We couple the rover's two rockers with bevel gears under the floor. You design the piece that holds the two pinions.

Zero is where the axes cross: x along the rocker shafts, y along the pinions' pin, z up. The pin is 12 mm thick and 116 long. The pinions are 53 mm across, and their bushes' flanges end at y ±46. The side gears are 75 mm across and their teeth begin at x ±15. The floor's underside is at z 56.7, with M5 screws at x ±8, y ±50 and 5 mm dowels at x 0, y ±20. The sheet channel round it all is 117 mm wide inside.

The pinions turn the piece about x with 200 N m, and a rocker stop can add 2.3 kN of pull at one side's screws. Greased, shut off from sand. Two a year.

The gears leave a narrow space: 30 mm between the side gears, and a passage round the pinions. An upside-down U fits it, milled from 6061-T6.

It is 28 mm thick, 1 mm clear of the teeth on each side. The legs' inner faces stand at y ±46.2, so they take the pinions' thrust with 0.2 mm of play. The bridge begins at z 42, well above the pinions, and is 14.7 mm thick, enough for M5 threads 11 mm deep and dowel holes of 10.5 mm.

The pin's 12 mm holes are drilled in line through both legs. They are open at the ends, as the channel stands close enough to keep the pin in.

At 200 N m the pin pulls on a leg with 1.9 kN. Across its hole a leg has 16 x 12.2 mm left: 10 MPa. The pinions' thrust loads it more: their 20 degree teeth push each leg outward with about 0.66 kN, 42 mm below the bridge. That is 28 N m on a section of 28 x 12.2 mm: 40 MPa, or 45 MPa with the pull, where 6061-T6 yields at about 275 MPa. The inner corners have a 6.5 mm radius for the cutter.

The part in build123d (millimetres):

```python
"""Pinion carrier.

Zero is where the axes cross, as in the brief, but here x runs along the pinions' pin, y is up and z runs along the rocker shafts.
"""

import math
from build123d import *

def grid(xs, ys):
    return [(x, y) for x in xs for y in ys]


def both(*sizes):
    """Each size to either side of the middle."""
    return sorted({s * v for v in sizes for s in (-1, 1)})


PITCH = {3: 0.5, 4: 0.7, 5: 0.8, 6: 1, 8: 1.25}
TAP_DRILL = {3: 2.5, 4: 3.3, 5: 4.2, 6: 5, 8: 6.8}
RUN_OUT = 3  # pitches drilled past a blind thread
DOWEL = 5
DOWEL_PRESS = 4.98
DOWEL_DEPTH = 9
DOWEL_DRILLED = 10.5
PIVOT_Z = 390
PINION_BACK = 45
CROSS_PIN_D = 12
BUSH_FLANGE_T = 1
BOX_Z = 448
PANEL_T = 1.2
FLOOR_T = 2.5
FLOOR_TOP = BOX_Z + PANEL_T
FLOOR_UNDER = FLOOR_TOP - FLOOR_T
CHANNEL_W = 120
CHANNEL_T = 1.5
BLOCK_W = CHANNEL_W - 2 * CHANNEL_T - 0.2
BLOCK_TOP = FLOOR_UNDER - PIVOT_Z
BLOCK_THREAD = 11
CARRIER_T, CARRIER_BOTTOM, CARRIER_BRIDGE, CARRIER_GAP, CARRIER_CORNER = 28, -16, 42, PINION_BACK + BUSH_FLANGE_T + 0.2, 6.5
CARRIER_BOLTS, CARRIER_DOWELS = grid(both(8), both(50)), both(DOWEL * 4)
DOWN = (Align.CENTER, Align.CENTER, Align.MAX)


def path(points, closed=True):
    """Corners (x, y), (x, y, radius) or (x, y, -chamfer) as a list of (x, y, turn): turn is the radius of the arc
    that ends there, positive to the left, and 0 after a straight."""
    out = []
    for k, (x, y, *size) in enumerate(points):
        if not size or not size[0] or not closed and k in (0, len(points) - 1):
            out.append((x, y, 0))
            continue
        here = Vector(x, y)
        back, on = (Vector(*points[k - 1][:2]) - here).normalized(), (Vector(*points[(k + 1) % len(points)][:2]) - here).normalized()
        reach = -size[0] if size[0] < 0 else size[0] / math.tan(math.radians(back.get_angle(on)) / 2)
        first, last = here + back * reach, here + on * reach
        out += [(first.X, first.Y, 0), (last.X, last.Y, math.copysign(size[0], on.cross(back).Z) if size[0] > 0 else 0)]
    return [p for k, p in enumerate(out) if k == 0 or math.dist(p[:2], out[k - 1][:2]) > 1e-6]


def outline(points, plane=Plane.XY):
    """A sketch through rounded or chamfered corners."""
    corners = path(points)
    with BuildSketch(plane) as sketch:
        with BuildLine():
            for a, b in zip(corners, corners[1:] + corners[:1]):
                if b[2]:
                    RadiusArc(a[:2], b[:2], -b[2])
                elif math.dist(a[:2], b[:2]) > 1e-6:
                    Line(a[:2], b[:2])
        make_face()
    return sketch.sketch


def at(point, way=(0, 0, 1)):
    """A place whose z points the given way: out of a hole, or toward a screw's head."""
    return Location(Plane(point, z_dir=way))


def drill(places, d, depth):
    with Locations(*places):
        Cylinder(d / 2, depth, align=DOWN, mode=Mode.SUBTRACT)


def drilled_depth(size, thread):
    return thread + RUN_OUT * PITCH[size]


def tap(places, size, thread):
    """Blind tapped holes."""
    drill(places, size, thread)
    drill(places, TAP_DRILL[size], drilled_depth(size, thread))


def dowel_holes(places):
    drill(places, DOWEL_PRESS, DOWEL_DEPTH)
    drill(places, DOWEL - 0.2, DOWEL_DRILLED)


CARRIER_PLAN = [(-BLOCK_W / 2, CARRIER_BOTTOM, 3), (-CARRIER_GAP, CARRIER_BOTTOM, 3), (-CARRIER_GAP, CARRIER_BRIDGE, CARRIER_CORNER), (CARRIER_GAP, CARRIER_BRIDGE, CARRIER_CORNER),
                (CARRIER_GAP, CARRIER_BOTTOM, 3), (BLOCK_W / 2, CARRIER_BOTTOM, 3), (BLOCK_W / 2, BLOCK_TOP), (-BLOCK_W / 2, BLOCK_TOP)]

with BuildPart() as part:
    extrude(outline(CARRIER_PLAN), CARRIER_T / 2, both=True)
    drill([at((BLOCK_W / 2, 0, 0), (1, 0, 0))], CROSS_PIN_D, BLOCK_W)
    tap([at((x, BLOCK_TOP, z), (0, 1, 0)) for z, x in CARRIER_BOLTS], 5, BLOCK_THREAD)
    dowel_holes([at((x, BLOCK_TOP, 0), (0, 1, 0)) for x in CARRIER_DOWELS])

result = part.part
```
